Four of these hold the upper deck of an indoor robot 265 mm above its chassis plate; we need 80 a year. Each end meets a flat plate and is held by two M5 screws 20 mm apart, which reach 10 mm into the lower end and 14 mm into the upper one. When someone pushes the robot's head until it starts to tip, one post is pulled with about 180 N. On two of the four, a service panel hangs on the rear face by M4 screws 96 and 244 mm above the lower end, 10 mm to either side of the post's axis, and its height should be adjustable. Indoors, dry.

The load is light: 180 N over two screws is 90 N each. What decides the section is the screw pattern and the panel, so I take a stock 20 × 40 mm aluminium profile with T-slots. Its two screw ports lie 20 mm apart, exactly where the end screws come, and their 4.2 mm bores are the right size for tapping M5. Sawing to 265 mm and tapping four holes is all the work.

The threads are 16 mm deep, 2 mm more than the longer screw needs. The panel's screws go into slot nuts 10 mm each side of the axis, so they can slide to height and the post needs no cross holes. All four posts are then the same piece. A plain round pillar would need a bracket for the panel.

The part in CadQuery (millimetres):

```python
"""Deck post."""

import cadquery as cq


def pair(x, y):
    return [(x, y), (-x, y)]


DECK_POST_L = 265
POST_W, POST_T, POST_CORES, POST_CORE_D, SLOT_LIP, SLOT_DEEP = 40, 20, pair(10, 0), 4.2, 1.8, 6  # 20 x 40 profile, slot 6


def post_section():
    """20 x 40 profile with six T-slots, two screw ports and a middle void."""
    slot = [(3.1, 0), (3.1, SLOT_LIP), (5.5, SLOT_LIP), (5.5, 3.4), (2.9, SLOT_DEEP)]
    slot += [(-u, v) for u, v in slot[::-1]]
    side = [(x - u, v - POST_T / 2) for x, _ in POST_CORES[::-1] for u, v in slot]
    half = [(-POST_W / 2, -POST_T / 2), *side, (POST_W / 2, -POST_T / 2), *[(POST_W / 2 - v, -u) for u, v in slot]]
    void = [(2.7, -8.2), (2.7, -6.2), (6, -2.9), (6, 2.9), (2.7, 6.2), (2.7, 8.2)]
    return [points + [(-x, -y) for x, y in points] for points in (half, void)]


POST_THREAD = 16
length = DECK_POST_L

rim, void = post_section()
profile = (
    cq.Workplane("XY")
    .polyline(rim).close()
    .polyline(void).close()
    .pushPoints(POST_CORES).circle(POST_CORE_D / 2)
    .extrude(length)
    .faces("<Z").workplane().pushPoints(POST_CORES).hole(5, POST_THREAD)
    .faces(">Z").workplane().pushPoints(POST_CORES).hole(5, POST_THREAD)
)

result = profile
```
